At the tail end of a small aircraft's pod, a wall has to carry an electric motor that pushes forward with about 20 N and twists with up to 0.42 N·m; the motor and propeller weigh 180 g, and the outside sees rain and motor heat. The shell's inside there is a half ellipse 54 half-wide and 107 high above the belly's underside, the floor's top is at height 1, and a stiffening plate backs the wall. The motor's axis is on the centreline at height 40, with four M3 threads 12.5 to each side and 9.5 above and below, a 6 mm shaft end to keep clear of, and three 3.2 mm leads that pass 11.5 right of the axis and 11.5 below it; twelve walls are needed a year.

The twist sets the screws' load: 0.42 N·m over arms of 12.5 and 9.5 mm is about 9.5 N on each, or 1 MPa on the edge of a 3 mm sheet. Birch plywood takes that easily, it bonds to the floor and shell, and the laser cuts outline and holes in one go.

The edge stands 0.1 mm inside the shell for the glue, and the foot is cut straight at the floor's top. The screws get 3.4 mm holes. A 9 mm hole keeps the shaft's end free. The three leads bundle to about 7 mm, so they share one 8 mm hole. The outer face is painted against the rain, and the surfaces to be glued are masked.

The part in build123d (millimetres):

```python
"""Firewall, drawn flat. Origin: on the centreline at the belly's underside, on the inner face.

x runs to the right, y up and z aft, to the painted outer face; only in pod_size does y run forward along the pod.
"""

import math
from build123d import *

GLUE = 0.1  # bond line
CLEAR_M3 = 3.4
POD_W, POD_H = 276, 168
STERN_W, STERN_H = 110, 108
CROWN_Y = 150
STERN_Y = -220
NOSE_REACH = 338  # half axis of the nose's ellipse
POD_WALL = 1
FLOOR_T = 1
PLY = 3
MOTOR_H = 40
MOTOR_SCREWS = [(-12.5, 0), (12.5, 0), (0, -9.5), (0, 9.5)]  # the 19 and 25 cross pattern
PHASE_HOLE = (11.5, -11.5, 8)


def pod_size(y, inset=0):
    """Half width and height of the pod at y, that far inside the skin: an ellipsoid ahead of the crown, an S-curve behind."""
    def skin(y):
        if y > CROWN_Y:
            full = math.sqrt(1 - ((y - CROWN_Y) / NOSE_REACH) ** 2)
            return POD_W / 2 * full, POD_H * full
        full = (1 + math.cos(math.pi * (CROWN_Y - y) / (CROWN_Y - STERN_Y))) / 2
        return (STERN_W + (POD_W - STERN_W) * full) / 2, STERN_H + (POD_H - STERN_H) * full

    return tuple(here - inset * math.hypot(1, ahead - behind) for behind, here, ahead in zip(skin(y - 0.5), skin(y), skin(y + 0.5)))


def motor_holes():
    """About the motor's axis: its screws, the end of its shaft and its leads."""
    with BuildSketch() as holes:
        with Locations(*MOTOR_SCREWS):
            Circle(CLEAR_M3 / 2)
        Circle(4.5)
        with Locations(PHASE_HOLE[:2]):
            Circle(PHASE_HOLE[2] / 2)
    return holes.sketch


def firewall_outline():
    with BuildSketch() as outline:
        Ellipse(*pod_size(STERN_Y, POD_WALL + GLUE))
        split(bisect_by=Plane.XZ.offset(-FLOOR_T), keep=Keep.BOTTOM)
        add(Pos(0, MOTOR_H) * motor_holes(), mode=Mode.SUBTRACT)
    return outline.sketch


with BuildPart() as wall:
    extrude(firewall_outline(), PLY, dir=(0, 0, 1))

result = wall.part
```
